With a gloved thumb, the user turns this part to pick one of five doses on a repeat pipette; it turns the button's stem. Depths are below the cap's flat underside, which it bears on. Radii are from the stem's axis.

The stem is 13.2 mm across. Its opposite keys, 3 and 4.5 mm wide, reach 7.9 mm radius. They stand 6 to 10 mm deep, slide down 8.5 mm at each press and must not escape upward. A fixed sleeve guides the dial: its bore is 17 mm at 5.3 mm deep and 16.7 mm at a ledge 19.2 mm deep. A plunger at 12.5 mm radius, with flanks 35° from flat, pushes up with 7.9 N; its housing ends 2.45 mm deep. Opposite it, the cap's window shows 9.3 to 14.7 mm radius. The cap leaves 20.3 mm radius at 7.5 mm deep, narrowing 22° upward.

Wiped with detergent. 10,000 a year.

The dial has to click into five places and turn a stem that slides through it. It is an ABS moulding: a fluted cone 40 mm across, with a long hub inside.

The hub runs in the sleeve with 0.13 mm a side and ends 0.2 mm above the ledge. Two keyways are open at its lower end, so the stem enters from below, and closed 5.8 mm deep, just above the keys. Their widths differ, so the stem fits only one way round.

Five dimples, 72° apart, match the plunger's 35° flanks. With 6° for friction, a click takes 7.9 N × 12.5 mm × tan 41°, about 85 N·mm, or 4.3 N at the rim. Forty flutes give a glove its hold.

One to five ticks, 0.3 mm deep, mark the settings. They lie midway between the dimples, where the top is thickest. A ring 0.3 mm high bears on the cap and keeps the ticked face from rubbing.

The model, in CadQuery:

```python
"""Dial.

Drawn upward from its lower rim: z = 0 lies 7.5 mm below the cap's underside.
DIAL_Z, DIAL_TOP, STEP_Z and SEAT_Z count from the pipette body's foot, 175.5 mm below that underside.
"""

from math import radians, tan
import cadquery as cq

DRAFT = 0.6
SETTINGS, CLICK = 5, 72
DIAL_Z, DIAL_TOP, DIAL_R, DIAL_SLOPE, DIAL_WALL, DIAL_FLUTES = 168, 175.2, 20, 24, 1.8, 40
HUB_R = 8.4
THRUST_RING = 0.3
KEY_WIDTHS = (3, 4.5)
KEY_HEIGHT = 4
STEM_HOLE_R = 6.65
STEP_Z = 165.5
SEAT_Z = 156.3
DETENT_X, DIMPLE_R, DIMPLE_SLOPE = 12.5, 1.65, 35


def lean(length, angle=DRAFT):
    return length * tan(radians(angle))


DIAL_CEILING = DIAL_TOP - DIAL_WALL

top, ceiling, end = DIAL_TOP - DIAL_Z, DIAL_CEILING - DIAL_Z, SEAT_Z + 0.2 - DIAL_Z
inside, edge = DIAL_R - DIAL_WALL, top - 0.6
ring = top + THRUST_RING  # greased; it bears on the cap and keeps the ticks clear
dial = (
    cq.Workplane("XZ")
    .polyline([
        (STEM_HOLE_R, ring), (STEM_HOLE_R + lean(ring - end), end), (HUB_R - lean(ceiling - end), end), (HUB_R, ceiling),
        (inside - lean(ceiling, DIAL_SLOPE), ceiling), (inside, 0), (DIAL_R, 0), (DIAL_R - lean(edge, DIAL_SLOPE), edge), (15, top),
        (HUB_R, top), (HUB_R - THRUST_RING, ring),
    ])
    .close()
    .revolve(360, (0, 0, 0), (0, 1, 0))
)

flute = cq.Workplane("XY").cylinder(20, 0.95).rotate((0, 0, 0), (0, 1, 0), -DIAL_SLOPE).val()
dial = dial.cut(
    cq.Workplane("XY")
    .polarArray(DIAL_R + 0.4, 180 / DIAL_FLUTES, 360, DIAL_FLUTES)
    .eachpoint(lambda loc: flute.moved(loc))
)

for side, width in zip((1, -1), KEY_WIDTHS):  # keyways; their upper ends keep the stem in
    dial = dial.cut(
        cq.Workplane("XY", origin=(side * HUB_R, 0, end))
        .rect(5, width + 0.4)
        .extrude(STEP_Z - SEAT_Z + KEY_HEIGHT, taper=DRAFT)
    )

# detent dimples, greased
dimple = cq.Solid.makeCone(DIMPLE_R, 0.5, lean(DIMPLE_R - 0.5, DIMPLE_SLOPE), cq.Vector(0, 0, ceiling))
dial = dial.cut(
    cq.Workplane("XY")
    .polarArray(DETENT_X, 0, 360, SETTINGS)
    .eachpoint(lambda loc: dimple.moved(loc))
)

for n in range(SETTINGS):  # one to five ticks stand for the setting's number in the cap's window
    dial = dial.cut(
        cq.Workplane("XY", origin=(0, 0, top))
        .transformed(rotate=(0, 0, 180 - n * CLICK))
        .center(12, 0)
        .rarray(1, 1.5, 1, n + 1)
        .rect(3.5, 0.7)
        .extrude(-0.3)
    )

result = dial
```
